We need 200,000 arms a year to carry the lid of a robot vacuum cleaner, two to a lid. Datum: hinge axis; x aft, y up, lid shut.

- A steel pin, 2.5 x 18 and knurled in its middle, turns in open saddles on both sides of a slot 9.8 wide, which runs from x = −3.8 to 24.8.
- The lid, of ABS, has its flat underside at y = 2.4. Ridges there leave a seat 9.2 wide that ends at x = 24.1.
- A fixed rim stands between pin and lid. Its lower edge is at y = 1.4, around x = 11; its farthest top corner is at (12.6, 5.4). The arm must get round it. The rim also covers the pin: its underside there is at y = 2.9, and two studs on it keep the pin down in its saddles.
- The battery bay's roof is at y = −18.6.

The lid opens 92 degrees and must stop there against the rim's lower edge. A hand that pushes on puts 0.5 N m into each arm. Indoors, opened about once a day.

A straight arm would hit the fixed rim, so this one is a gooseneck. A leg runs down from the pin, and an arc about the pin carries on to a foot under the lid. The arc's inner radius of 14.1 mm clears the rim's corner, at 13.7 mm, through the whole swing. Its outer radius of 18.2 mm stays above the battery bay.

With the lid open the leg lies level, and its top, 1.4 mm above the axis, meets the rim's lower edge. That is the stop. The arc is 4.1 mm thick and 9 mm wide: 500 N mm / 25 mm³ gives 20 MPa, about half of what ABS bears.

ABS also welds to the ABS lid. Four ridges on the foot, 0.3 mm high, melt under the ultrasonic horn. The bore is 0.01 mm under the pin's size and grips its knurl. The flanks have 0.6 degrees of draft toward both faces, from a parting in the middle.

The part in OpenSCAD (millimetres):

```openscad
// Hinge arm. A gooseneck about the hinge line: x aft, y upward. Its leg stops against the rim when the lid is open.

$fn = 180;

RIB_DRAFT = 0.6;
KNURL_PRESS = 0.01;
HEIGHT = 74;
DECK = 70;
DIRECTOR = 0.3;  // ridges on the foot, drawn as they stand before the ultrasonic horn melts their crests
LID_T = 3;
HINGE_Z = 68.6;
HINGE_W = 9;
HINGE_R = [14.1, 18.2];
LID_OPEN = 92;
HINGE_FOOT = 24;  // how far the arms reach under the lid

r0 = HINGE_R[0];
r1 = HINGE_R[1];
under = HEIGHT - LID_T - HINGE_Z;
leg = DECK - HINGE_Z;
foot = under - DIRECTOR;
half = HINGE_W / 2;
inset = half * tan(RIB_DRAFT);  // what the draft takes off each side
bore = 2.5 - KNURL_PRESS;
eps = 0.01;

// A block that narrows by the draft from z = 0 on.
module rect(x0, x1, y0, y1) {
    size = [x1 - x0, y1 - y0];
    translate([(x0 + x1) / 2, (y0 + y1) / 2, 0])
        linear_extrude(half, scale = [1 - 2 * inset / size[0], 1 - 2 * inset / size[1]])
            square(size, center = true);
}

// Part of a ring, clockwise end at the open leg, with drafted walls.
module sector(angle) {
    rotate([0, 0, -LID_OPEN])
        rotate_extrude(angle = angle)
            polygon([[r0, 0], [r1, 0], [r1 - inset, half], [r0 + inset, half]]);
}

module side() {
    intersection() {
        sector(LID_OPEN + 20);
        rect(-30, 30, -30, foot);
    }
    rotate([0, 0, -LID_OPEN])
        intersection() {
            rect(0, 20, -2 * leg, leg);
            cylinder(h = half, r1 = r1, r2 = r1 - inset);
        }
    rect(r1 - 2, HINGE_FOOT, under - 4, foot);
    cylinder(h = half, r1 = 2.8, r2 = 2.8 - inset);
}

module director() {
    linear_extrude(HINGE_W - 1, center = true)
        polygon([[-0.5, foot - 0.1], [0.5, foot - 0.1], [0.1, under], [-0.1, under]]);
}

// A chamfer on the upper mouth of a hole through the arm.
module lead_in(d, size = 0.5) {
    translate([0, 0, half - size])
        cylinder(h = size + eps, d1 = d, d2 = d + 2 * (size + eps));
}

difference() {
    union() {
        side();
        mirror([0, 0, 1]) side();
        for (k = [0:3])
            translate([HINGE_FOOT - 1.5 - 2.4 * k, 0, 0]) director();
    }
    cylinder(h = 2 * HINGE_W, d = bore, center = true);
    lead_in(bore, 0.3);
    mirror([0, 0, 1]) lead_in(bore, 0.3);
}
```
